When someone tugs at a charging cable with 200 N, or twists it, this piece must pass the load from the 17 mm jacket into the plug's housing. Its datum is the end face of the housing's neck, whose 32.6 mm bore has two flats 24.8 mm apart; a grip screwed over the neck has a 38.6 mm bore up to 2.5 mm behind that face, then a shoulder that narrows it to 35.8 mm. A saddle presses the cable down from above with two 2.9 mm screws, 13.5 mm to each side of the axis and 9 mm behind the face. 50,000 a year.

I let the housing trap this piece instead of screwing it down. A flange, 38.2 mm across and 2.5 mm thick, lies between the neck's end and the grip's shoulder. It overlaps the shoulder by 1.2 mm all round, 139 mm², so 200 N presses with 1.4 MPa.

A spigot 5 mm long enters the neck and centres the piece, and its two flats take the twist. Behind the flange, a half-round cradle 13 mm long holds the jacket. Two ribs, 2 mm wide, stand 1 mm into it, so the pull does not rest on friction alone.

The screws reach 5.8 mm into bosses beside the cradle. Their points take up the last 2.3 mm, so they form full threads over 3.5 mm; even 200 N along one screw would shear the nylon there with only 6 MPa. The cradle's edges stop 0.6 mm below the cable's axis, which leaves the saddle room to close. Glass-filled nylon is stiff enough for this and insulates. The mould needs two slides, for cradle and bosses.

The part in CadQuery (millimetres):

```python
"""Clamp body. A flange with a spigot that centres and keys it in the neck, and a ribbed cradle for the jacket"""

import math
import cadquery as cq

DRAFT = 0.6
SLOPE = math.tan(math.radians(DRAFT))
PLAY = 0.2
EDGE = 0.3
SCREW_LENGTH = 9.5
PILOT_HOLE = 2.3
BOSS_D = 5.8
NECK_D = 42
BORE_R = 16.3
KEY_FLAT = 12.4
CABLE_D, BITE, RIB_W, RIB_PITCH = 17, 1, 2, 6
CABLE_R, CABLE_HOLE_R = CABLE_D / 2, CABLE_D / 2 + 0.6
FLANGE_R = 19.1
FLANGE_T = 2.5
SPIGOT_WALL = 2
SPIGOT_LENGTH = 5
CLAMP_W, CLAMP_WALL, CLAMP_GAP, CLAMP_SCREW_X, EAR_X = 13, 2.5, 1.2, 13.5, 16.6
EAR_Y = CLAMP_GAP / 2 + CLAMP_WALL
CLAMP_Z = FLANGE_T + CLAMP_W / 2
CLAMP_SCREWS = [(x, EAR_Y, CLAMP_Z) for x in (-CLAMP_SCREW_X, CLAMP_SCREW_X)]


def turned(points):
    """A solid of revolution about Z through (radius, z) points."""
    return cq.Workplane("XZ").polyline(points).close().revolve(360, (0, 0), (0, 1))


def peg(d, root, tip, slope=SLOPE):
    """A drafted round post or core pin, d across at its root."""
    return turned([(0, root), (d / 2, root), (d / 2 - slope * abs(tip - root), tip), (0, tip)])


def keyed_peg(inset, slope):
    """A drafted peg below the flange, with a flat on each side."""
    root = KEY_FLAT - inset - EDGE / 2
    tip = root - slope * SPIGOT_LENGTH
    flats = (
        cq.Workplane("XZ")
        .polyline([(-root, 0), (root, 0), (tip, -SPIGOT_LENGTH), (-tip, -SPIGOT_LENGTH)])
        .close()
        .extrude(NECK_D / 2, both=True)
    )
    return peg(2 * (BORE_R - inset), 0, -SPIGOT_LENGTH, slope).intersect(flats)


flange = cq.Workplane("XY").circle(FLANGE_R).circle(CABLE_HOLE_R).extrude(FLANGE_T)
spigot = keyed_peg(PLAY, SLOPE).cut(keyed_peg(PLAY + SPIGOT_WALL, -SLOPE))

cradle = (
    cq.Workplane("XY", origin=(0, 0, FLANGE_T))
    .circle(CABLE_R + CLAMP_WALL)
    .extrude(CLAMP_W)
    .union(cq.Workplane("XY", origin=(0, 0, FLANGE_T)).rect(2 * EAR_X, 2 * EAR_Y).extrude(CLAMP_W))
    .cut(cq.Workplane("XY", origin=(0, 0, FLANGE_T)).circle(CABLE_R).extrude(CLAMP_W))
)
for side in (-1, 1):
    rib = (
        cq.Workplane("XY", origin=(0, 0, CLAMP_Z + side * RIB_PITCH / 2))
        .circle(CABLE_R + 1)
        .circle(CABLE_R - BITE)
        .extrude(RIB_W / 2, both=True)
    )
    cradle = cradle.union(rib)

# The cradle is the half of the clamp below the gap
half = (
    cq.Workplane("XY")
    .box(2 * FLANGE_R, FLANGE_R, CLAMP_W, centered=(True, False, False))
    .translate((0, -CLAMP_GAP / 2 - FLANGE_R, FLANGE_T))
)
body = flange.union(spigot).union(cradle.intersect(half))

boss = peg(BOSS_D, -CLAMP_WALL - CLAMP_GAP, -SCREW_LENGTH, 3 * SLOPE).rotate((0, 0, 0), (1, 0, 0), -90)
for screw in CLAMP_SCREWS:
    body = body.union(boss.translate(screw))

pilot_holes = (
    cq.Workplane("XZ")
    .pushPoints([(x, z) for x, _, z in CLAMP_SCREWS])
    .circle(PILOT_HOLE / 2)
    .extrude(SCREW_LENGTH)
)

result = body.cut(pilot_holes)
```
